Inside a pool cleaner's ABS barrel, a replaceable cartridge plugs into a seat near the bottom. Design that seat. It is fixed for life and must keep water from leaking past the cartridge.

Datum: a ledge in the barrel, 1.6 mm wide, facing down; heights go up along the barrel's axis. Above it the bore is 67.4 mm, narrowing to 66.8 at +17.5. Below it the bore is 70.6 and widens. The barrel has side openings from +1.5 up, so the joint has to lie below them.

The cartridge comes down blind from 200 mm above. Its nose is 46 mm across and ends at -8.5. Under the nose hangs a rubber flange, 45 across and 8 thick, with a 31 mm mouth; squeeze it by 1.2 mm. That pushes down on the seat with about 100 N.

Chlorinated water; 50,000 a year.

For a lasting seal I weld the seat to the barrel, so it is moulded in the same ABS. It enters from below, and its lip, 3 mm thick, meets the ledge with a 0.3 mm ridge that melts in ultrasonic welding. That closes the joint below the side openings.

The socket is 46.4 mm across, 0.2 mm clear of the nose all round, with a funnel at its mouth, since the nose arrives unseen. Its floor lies at -15.3: 6.8 mm under the nose, which squeezes the 8 mm flange by 1.2. The hole in the floor is 33 mm, wider than the rubber's mouth, so it doesn't choke the flow.

A thin wall goes 17.5 mm up the bore and keeps the seat square while it is welded. The 100 N pulls on the weld, which isn't ideal, but spread over 217 mm it is only 0.5 N/mm.

CAD program (CadQuery, mm):

```python
"""Cassette seat. A cup welded under the barrel's ledge, which shuts the barrel's lower end off from the side openings. Its socket centres the cartridge's nose, and the socket's floor traps the rubber flange. z runs up the barrel's axis, and the ledge lies at z = 44.5."""

import cadquery as cq

PLAY = 0.2
RUN_PLAY = 0.3  # the cup's outside widens by this toward the lip, for draft
LEAD_IN = 0.6
WELD_PLAY = 0.1  # of the spigots that locate welded pieces
DIRECTOR_H = 0.3  # the ridge that melts in an ultrasonic weld, 90 degrees at its tip
BELLY = 110
SEAT_STEP, SEAT_STEP_R, SEAT_LEDGE = 44.5, 33.7, 1.6
BELLY_BORE_R = 32.5
SEAT_FLOOR, SEAT_TOP, SEAT_WALL, SEAT_BORE_R, SEAT_LEAD_IN = 3, 62, 2.2, 16.5, 1.5
MOUTH_SQUEEZE = 1.2  # of the rubber flange between nose and seat: it seals and takes up differences in the cartridge's length
NOSE_R = 23
MOUTH = 28


def between(a, b, at):
    """The value at `at` on the straight line through a and b, each (value, place)."""
    return a[0] + (b[0] - a[0]) * (at - a[1]) / (b[1] - a[1])


def profile(points, rounds=None):
    """A closed outline through points; rounds gives the radius of a corner by its index."""
    sketch = cq.Sketch().polygon([*points, points[0]])
    for index, radius in (rounds or {}).items():
        corner = cq.selectors.NearestToPointSelector((*points[index], 0))
        sketch = sketch.reset().vertices(corner).fillet(radius)
    return sketch.reset()


def barrel_bore(along):
    return between((SEAT_STEP_R, SEAT_STEP), (BELLY_BORE_R, BELLY), along)


def director(radius, z, way):
    """Three corners, from the inside out, of a weld's ridge that stands up (1) or hangs down (-1) from a face at z."""
    return [(radius - DIRECTOR_H, z), (radius, z + way * DIRECTOR_H), (radius + DIRECTOR_H, z)]


SEAT_UNDER, SOCKET_FLOOR = SEAT_STEP - SEAT_FLOOR, MOUTH + MOUTH_SQUEEZE

socket, bottom = NOSE_R + PLAY, SOCKET_FLOOR - SEAT_FLOOR
foot, top, lip = SEAT_STEP_R - WELD_PLAY, barrel_bore(SEAT_TOP) - PLAY, SEAT_STEP_R + SEAT_LEDGE - PLAY
outline = profile(
    [
        (SEAT_BORE_R + 1.5, bottom),
        (socket + SEAT_WALL, bottom),
        (socket + SEAT_WALL + RUN_PLAY, SEAT_UNDER),
        (lip, SEAT_UNDER),
        (lip, SEAT_STEP),
        *director(SEAT_STEP_R + SEAT_LEDGE / 2, SEAT_STEP, 1)[::-1],
        (foot, SEAT_STEP),
        (top, SEAT_TOP - LEAD_IN),
        (top - LEAD_IN, SEAT_TOP),
        (top - SEAT_WALL + 0.4, SEAT_TOP),
        (top - SEAT_WALL, SEAT_STEP),
        (socket + SEAT_LEAD_IN, SEAT_STEP),
        (socket + 0.15, SEAT_STEP - SEAT_LEAD_IN),
        (socket, SOCKET_FLOOR),
        (SEAT_BORE_R, SOCKET_FLOOR),
        (SEAT_BORE_R + 0.05, SOCKET_FLOOR - 1),
    ],
    rounds={1: 2.5, 2: 1, 12: 1.2, 15: 0.8},
)
seat = cq.Workplane("XZ").placeSketch(outline).revolve(360, (0, 0, 0), (0, 1, 0))

result = seat
```
